A moulded hand grip on a strap ratchet needs a core that carries the pull of the hand, 500 N at most, into the handle's two side plates. The plates are 2.5 mm thick, stand 73.2 mm apart between their inner faces, and end in a 9.5 mm radius round the core's axis. The grip is up to 18.5 mm across, slides on from one end before the second plate is added, and is free to roll. The core must also hold the plates at their distance for the life of the tool, outdoors. 100,000 a year are wanted.

A tube carries bending with little mass and can be fixed by its own ends. I choose 12 mm mild steel S235 with a 7 mm bore, which leaves room for a grip wall of about 3 mm.

With all 500 N at mid-length, the moment is 500 × 73.2 / 4 = 9.2 N m. On a section modulus of 150 mm³ that is 61 MPa, about a quarter of yield.

The ends are necked to 9 mm, so each plate rests against a shoulder and the shoulders set the 73.2 mm. The neck's wall is then 1 mm, thin and soft enough to flare over the plate to 11 mm without cracking. The flare stands 0.8 mm proud and its mouth is rounded.

The tube is sawn, turned at both ends and zinc plated before flaring.

The model, in CadQuery:

```python
"""Grip tube."""

import cadquery as cq

SIDE_PLAY = 0.3
FRAME_T = 3
INNER = 54  # takes 50 mm webbing to EN 12195-2
WHEEL_T = 3
PLATE_T = 2.5
TUBE_BORE, NECK_D, FLARE_D, FLARE_H = 7, 9, 11, 0.8
TUBE_D = 12  # inside the grip
CHEEK_Y = INNER / 2 + FRAME_T
PLATE_Y = CHEEK_Y + 2 * (WHEEL_T + SIDE_PLAY)

neck = cq.Workplane("XY").cylinder(2 * (PLATE_Y + PLATE_T), NECK_D / 2)
flares = (
    cq.Workplane("XY")
    .pushPoints([(0, 0, s * (PLATE_Y + PLATE_T + FLARE_H / 2)) for s in (-1, 1)])
    .cylinder(FLARE_H, FLARE_D / 2)  # flared over the plates
)

tube = (
    cq.Workplane("XY")
    .cylinder(2 * PLATE_Y, TUBE_D / 2)
    .union(neck)
    .union(flares)
    .faces(">Z")
    .workplane()
    .hole(TUBE_BORE)
    .edges(cq.selectors.RadiusNthSelector(0))
    .fillet(1.6)
)

result = tube
```
